Fine focus on a microscope is set by a knob at either end of one thin shaft. Each sits outside a larger coarse knob. x is measured outward along the shaft from the instrument's middle.

- Shaft: 2.5 mm, ending at x = 61. A flat 2 mm long, 1 mm from the axis and centred on x = 57.5, sets the knob's place and angle.
- A wave washer, 10 mm across and 0.07 mm thick, lies on a flange at x = 51.8. It needs a gap of 0.2 mm, where it presses with 10.3 N.
- A push on the knob must flatten the washer before anything touches the coarse knob's end at x = 51.
- One turn lifts the stage 0.206 mm. Read 0.003 mm or finer against an index on the right coarse knob, 19.3 mm from the axis, which must stay in view.
- Turning takes about 7 N mm.
- 40,000 are needed a year, for indoor use.

A hundred ticks make each division 0.206/100 = 0.0021 mm, inside the 0.003 mm asked for. On a rim 35.8 mm across they stand 1.1 mm apart, which can still be read, and the index beyond the rim stays in view.

The knob is moulded in ABS with its ticks. They are grooves that run out on the tapered skirt, so the mould opens along the axis without slides.

The hub ends at x = 52, which gives the washer its 0.2 mm. A push moves the knob only 0.13 mm before the washer is flat. The skirt starts at x = 51.5, so it still clears the coarse knob. The hub is 10.4 mm across and backs the whole washer.

A 2.9 mm cross hole takes a brass insert for an M2 set screw, which bears on the shaft's flat. A 3.2 mm hole in the skirt lets insert and key through. The blind bore tapers from 2.56 to 2.4 mm and so grips the shaft's end without play.

CAD program (CadQuery, mm):

```python
"""Fine knob. The shaft lies along z here: z is the brief's x, from the same origin."""

import cadquery as cq

FINE_X = 51.5
FINE_HUB = 52
FINE_SCREW_X = 57.5

FINE_HOLES = [(17.8, 3.2, 4), (5.4, 2.9, 5)]  # radius of the mouth, diameter, depth


def drill(at, d, depth):
    """A radial drill with a conical tip."""
    r = d / 2
    return (
        cq.Workplane("XZ", origin=(at, 0, FINE_SCREW_X))
        .polyline([(d / 5, 0), (d / 5, r), (-depth, r), (-depth - 0.6 * r, 0)])
        .close()
        .revolve(360, (0, 0, 0), (1, 0, 0))
    )


profile = (
    cq.Sketch()
    .polygon([
        (17.9, FINE_X), (17.4, 55.5), (17, 65), (5, 66.8), (0, 66.8), (0, 64.6), (1.2, 64.5),
        (1.28, FINE_HUB), (5.2, FINE_HUB), (5.4, 64), (14.9, 63), (15.4, FINE_X), (17.9, FINE_X),
    ])
    .vertices(cq.selectors.NearestToPointSelector((17, 65, 0))).fillet(4).reset()
    .vertices(cq.selectors.NearestToPointSelector((5, 66.8, 0))).fillet(50).reset()
    .vertices(cq.selectors.NearestToPointSelector((14.9, 63, 0))).fillet(2).reset()
)
knob = cq.Workplane("XZ").placeSketch(profile).revolve(360, (0, 0, 0), (0, 1, 0))

# one tick is 0.002 mm
ticks = (
    cq.Workplane("XY", origin=(0, 0, FINE_X))
    .polarArray(17.9, 0, 360, 100)
    .rect(0.6, 0.3)
    .extrude(3)
)
knob = knob.cut(ticks)

for at, d, depth in FINE_HOLES:
    knob = knob.cut(drill(at, d, depth))

result = knob
```
